This body holds everything that guides the wire in a submerged arc welding head, and it is live. Take the feed roller's axis and the body's back as datum. The wire runs down at x = −24 mm, 41.5 mm in front of the back. Roller levers seat 16.5 mm behind the wire and pivot on M8 at (−56, 45) and (−56, −130). A fixed roller's M10 screw is at (−7, −125). The 35 mm contact tube's clamp has its foot 29.5 mm behind the wire, with screws at (−53, −180) and (5, −180); it is 45 mm high, centred on them. Two M8 knobs push along x at y = 0 and −85, 32 mm from the back, on levers whose backs are at x = −58; one pushes with 1200 N. Three insulated screws in 12 mm bushes, at (38, ±45) and (−5, 50), fix the body. The motor's shaft collar is 28 mm. A wire inlet is held from above by two M5 screws, which enter a face at y = 62, at x = −24, 7 and 18 mm from the back. Yearly: 40.

All the levels follow from the wire. Levers 16.5 mm behind it put the main face at 25 mm. The tube's radius is 17.5 mm, so the tube would foul that face; the lower end is therefore stepped down to 12 mm, where the clamp's foot belongs.

The knobs need a thread in front of the main face. A lug 18 mm thick is left standing along the left edge, up to 43 mm from the back. The 1200 N acts only 7 mm above the plate, so the lug hardly bends, and it needs no bolted joint that could work loose.

A 36 mm bore leaves 4 mm of air round the motor's collar, which keeps the welding voltage off the shaft. The inlet's M5 threads are in the top edge.

One aluminium block keeps the rollers in line with the tube and adds little weight to the head. Steps, outline and bore are milled in one clamping. A casting would still need all these faces machined, and 40 a year would not repay a pattern.

CAD program (CadQuery, mm):

```python
"""Feed body."""

import cadquery as cq

BOTH = (-1, 1)
PITCH = {3: 0.5, 4: 0.7, 5: 0.8, 6: 1, 8: 1.25, 10: 1.5, 12: 1.75, 16: 2, 20: 2.5}
CLEAR = {3: 3.4, 4: 4.5, 5: 5.5, 6: 6.6, 8: 9, 10: 11, 12: 13.5, 16: 17.5}
FEED_BODY_T, FEED_LUG_H, FEED_STEP, FEED_BORE = 25, 18, 12, 36
FEED_BOLTS = [(38, 45), (38, -45), (-5, 50)]
FEED_BUSH = (12, 8.4)
WIRE_D = 4
WIRE_X = -24
INLET_PLATE_SCREWS = (7, 18)
FEED_TOP = 62
IDLER_D = 30
LEVER_PIVOT = (-15, 45)
STRAIGHTEN_DROP, FIXED_ROLLER_DROP, FEED_LUG = 85, 125, (-96, -78, -110, 25)
TUBE_CLAMP = (80, 65, 45)
TUBE_CLAMP_DROP = 180
TUBE_CLAMP_BOLTS = 58


def block(x, y, z):
    return (
        cq.Workplane("XY")
        .box(max(x) - min(x), max(y) - min(y), max(z) - min(z), centered=False)
        .translate((min(x), min(y), min(z)))
    )


def tapped(d, depth):
    """Blind threads, drilled three pitches deeper."""
    drill = round(d - PITCH[d] + 0.01, 1)
    floor = depth + 3 * PITCH[d]
    return (
        cq.Workplane("XY")
        .polyline([
            (0, 0),
            (d / 2, 0),
            (d / 2, -depth),
            (drill / 2, -depth),
            (drill / 2, -floor),
            (0, -floor - 0.3 * drill),
        ])
        .close()
        .revolve(360, (0, 0), (0, 1))
    )


PRESSURE_X = WIRE_X - (WIRE_D + IDLER_D) / 2
FIXED_ROLLER = (WIRE_X + (WIRE_D + IDLER_D) / 2, -FIXED_ROLLER_DROP)
LEVER_PIVOTS = [(PRESSURE_X + LEVER_PIVOT[0], LEVER_PIVOT[1]), (PRESSURE_X + LEVER_PIVOT[0], -STRAIGHTEN_DROP - LEVER_PIVOT[1])]
KNOB_Z = FEED_BODY_T + 7
CLAMP_SCREWS = [(WIRE_X + s * TUBE_CLAMP_BOLTS / 2, -TUBE_CLAMP_DROP) for s in BOTH]
CONTACT_TOP = TUBE_CLAMP[2] / 2 - TUBE_CLAMP_DROP
FEED_OUTLINE = [(50, FEED_TOP), (-70, FEED_TOP), (FEED_LUG[0], FEED_LUG[3]), (FEED_LUG[0], FEED_LUG[2]), (-68, -150), (-68, -205), (18, -205), (18, -100), (50, -62)]

t = FEED_BODY_T
part = (
    cq.Workplane("XY")
    .polyline(FEED_OUTLINE)
    .close()
    .extrude(t + FEED_LUG_H)
    .edges("|Z")
    .fillet(10)
    .cut(block((FEED_LUG[1], 100), (-250, 100), (t, t + FEED_LUG_H)))  # leaves the lug for the knobs
    .cut(block((-150, 100), (-250, CONTACT_TOP), (FEED_STEP, t)))  # seat of the tube clamp
)

part = part.cut(
    cq.Workplane("XY")
    .circle(FEED_BORE / 2)
    .pushPoints(FEED_BOLTS)
    .circle(FEED_BUSH[0] / 2)
    .pushPoints(CLAMP_SCREWS)
    .circle(CLEAR[8] / 2)
    .pushPoints(LEVER_PIVOTS)
    .circle(8 / 2)
    .pushPoints([FIXED_ROLLER])
    .circle(10 / 2)
    .extrude(t)
)

for z in INLET_PLATE_SCREWS:
    part = part.cut(tapped(5, 12).translate((WIRE_X, FEED_TOP, z)))

part = part.cut(
    cq.Workplane("YZ", origin=(FEED_LUG[0], 0, 0))
    .pushPoints([(y, KNOB_Z) for y in (0, -STRAIGHTEN_DROP)])
    .circle(8 / 2)
    .extrude(FEED_LUG[1] - FEED_LUG[0])
)

result = part
```
